- This part carries one rear side of a toy robot's controller from the frame below, and children pull it off by hand to change cells.
- Datum: the rearmost upper grid point; x runs to the rear, z up, in mm.
- Controller pins: (-8, 0) and (-16, 0). Frame pins: (-32, -48) and (-32, -64).
- Pins run across the robot and need 4.85 mm holes, 6.2 x 0.8 mm counterbores, and faces 7.8 mm apart.
- In other builds, the datum point holds a cross axle, 4.75 mm over the tips with 1.8 mm ribs.
- Other pieces may be pinned along both directions on the 8 mm grid.
- Load: 6 N upward at either controller pin when the robot is lifted by its controller.
- Indoor use; 200,000 a year.

Two pins lie on a level line and two on an upright line 32 mm from the datum, so the beam needs two legs. A 45 degree knee joins them in 22.6 mm, where a square corner would take 32 mm.

The short leg has a cross hole and two pin holes. The long leg has seven pin holes, so it can be pinned anywhere on the grid. A slot 4.85 mm wide runs through the knee and leaves walls of about 1.3 mm, close to the other walls, so the knee cools with the rest.

The further controller pin is 24 mm from the long leg: 6 N x 24 mm = 144 N mm. Over about 46 mm³ at a hole that is 3 MPa. The knee's thin walls see more: each bends under 2.1 N x 4.7 mm over 2.1 mm³, about 5 MPa, with some 2 MPa of pull on top. Both are low for ABS. The piece is injection moulded, parted at mid-thickness and drafted both ways. Its gate is in the side of the long leg.

The model, in build123d:

```python
"""Bent beam, drawn flat: the origin is the brief's datum, the brief's z is y here, and the pins run along z."""

import math
from functools import cache
from build123d import *

def polar(length, angle, start=(0, 0)):
    return start[0] + length * math.cos(math.radians(angle)), start[1] + length * math.sin(math.radians(angle))


def bearing(start, end):
    return math.degrees(math.atan2(end[1] - start[1], end[0] - start[0]))


PITCH = 8.0
HOLE_D = 4.85
CBORE_D, CBORE_DEPTH = 6.2, 0.8
BEAM_W, BEAM_T = 7.4, 7.8
CORING_W, CORING_WEB, CORING_RING_D, CORING_DEPTH = 5.4, 2.8, 8.1, 2.9
AXLE_D, AXLE_RIB = 4.75, 1.8
AXLE_GRIP = 0.02
GRIP_LAND, RIB_LAND, RIB_PLAY = 0.8, 3, 0.02  # in a cross hole: the length that grips the tips, with about 10 N; length at the ribs on each side of the middle, and play there
LEAD_IN = 0.8
PLAY = 0.2  # between neighbours on the grid, and in running fits
DRAFT = 0.6
SLOPE = math.tan(math.radians(DRAFT))
CUT = Mode.SUBTRACT


def discs(spots, diameter):
    with BuildSketch() as sketch:
        with Locations(*spots):
            Circle(diameter / 2)
    return sketch.sketch


def outline(*points):
    """A polygon that faces up, whichever way round its points run."""
    turn = sum(a[0] * b[1] - b[0] * a[1] for a, b in zip(points, [*points[1:], points[0]]))
    with BuildSketch() as sketch:
        Polygon(*(points if turn > 0 else points[::-1]), align=None)
    return sketch.sketch


def strap(path, width=BEAM_W):
    """A round-ended band along a path of points."""
    with BuildSketch() as sketch:
        for a, b in zip(path, path[1:]):
            with Locations(((a[0] + b[0]) / 2, (a[1] + b[1]) / 2)):
                SlotCenterToCenter(math.dist(a, b), width, rotation=bearing(a, b))
    return sketch.sketch


def cross(length, width):
    with BuildSketch() as sketch:
        Rectangle(length, width)
        Rectangle(width, length)
    return sketch.sketch


def drafted(sketch, start, end, lean=DRAFT):
    """The sketch extruded from one height to another, up or down, and narrowing by the mould's draft as it goes."""
    base, way = Plane.XY.offset(start), math.copysign(1, end - start)
    solids = []
    for face in sketch.faces():
        with BuildPart() as feature:
            extrude(base * face, abs(end - start), dir=(0, 0, way))
            if lean:
                draft([side for side in feature.faces() if abs(side.normal_at().Z) < 0.5], base, way * lean)
        solids.append(feature.solid())
    return Compound(solids)


def turned(*points):
    """The profile (radius, height) revolved about z."""
    with BuildPart() as feature:
        revolve(Plane.XZ * outline(*points), Axis.Z)
    return feature.part


@cache
def pin_hole():
    """The room of one pin hole, along z: narrowest in the middle, with a counterbore at each face."""
    seat = BEAM_T / 2 - CBORE_DEPTH
    half = [(HOLE_D / 2 + seat * SLOPE, seat), (CBORE_D / 2, seat), (CBORE_D / 2 + 0.04, PITCH / 2), (0, PITCH / 2)]
    return turned(*[(r, -z) for r, z in half[::-1]], (HOLE_D / 2, 0), *half)


def cross_socket(depth, land=GRIP_LAND / 2):
    """The room for an axle, from its mouth at z = 0 downward. The cross carries the torque; it tapers to a short land that grips the axle's tips."""
    mouth_r, land_r, lead = (AXLE_D + PLAY) / 2, (AXLE_D - AXLE_GRIP) / 2, depth - min(RIB_LAND, depth - LEAD_IN)
    with BuildPart() as room:
        add(drafted(cross(2 * AXLE_D, AXLE_RIB + RIB_PLAY + PLAY), 0, -lead, math.degrees(math.atan(PLAY / 2 / lead))))
        extrude(room.faces().sort_by(Axis.Z)[0], depth - lead)
        add(turned((0, 0), (mouth_r, 0), (land_r, land - depth), (land_r, -depth), (0, -depth)), rotation=(0, 0, 45), mode=Mode.INTERSECT)
    return room.part


@cache
def cross_hole(length):
    with BuildPart() as room:
        add(Pos(0, 0, length / 2) * cross_socket(length / 2))
        mirror(about=Plane.XY)
    return room.part


@cache
def coring():
    """The two pockets between two holes of a beam."""
    with BuildSketch() as waist:
        Rectangle(PITCH / 2, CORING_W)
        add(discs([(-PITCH / 2, 0), (PITCH / 2, 0)], CORING_RING_D), mode=CUT)
        Rectangle(PITCH, CORING_WEB, mode=CUT)
    return drafted(waist.sketch, BEAM_T / 2, BEAM_T / 2 - CORING_DEPTH)


def between(spots):
    """The places of the pockets between neighbouring holes."""
    return [Location(((a[0] + b[0]) / 2, (a[1] + b[1]) / 2, 0), bearing(a, b)) for a, b in zip(spots, spots[1:]) if math.dist(a, b) < PITCH + PLAY]


def beam(path, holes, cross_holes=(), knee=None):
    """A kit beam along path, drafted both ways from its middle and cored from both faces."""
    with BuildPart() as piece:
        add(drafted(strap(path), 0, BEAM_T / 2))
        with Locations(*between([*cross_holes, *holes])):
            add(coring(), mode=CUT)
        if knee:
            add(drafted(strap(knee, HOLE_D), BEAM_T / 2, 0), mode=CUT)
        mirror(about=Plane.XY)
        with Locations(*holes):
            add(pin_hole(), mode=CUT)
        for spot in cross_holes:
            add(Pos(*spot) * cross_hole(BEAM_T), mode=CUT)
    return piece.part


@cache
def make_bent_beam():
    """Legs of 3 and 7 holes, joined at 45 degrees by a slotted knee."""
    short, long = [(-PITCH * k, 0) for k in (1, 2)], [(-4 * PITCH, -PITCH * k) for k in range(2, 9)]
    return beam([(0, 0), short[-1], long[0], long[-1]], short + long, [(0, 0)], [polar(6.6, 225, short[-1]), polar(6.6, 45, long[0])])


result = make_bent_beam()
```
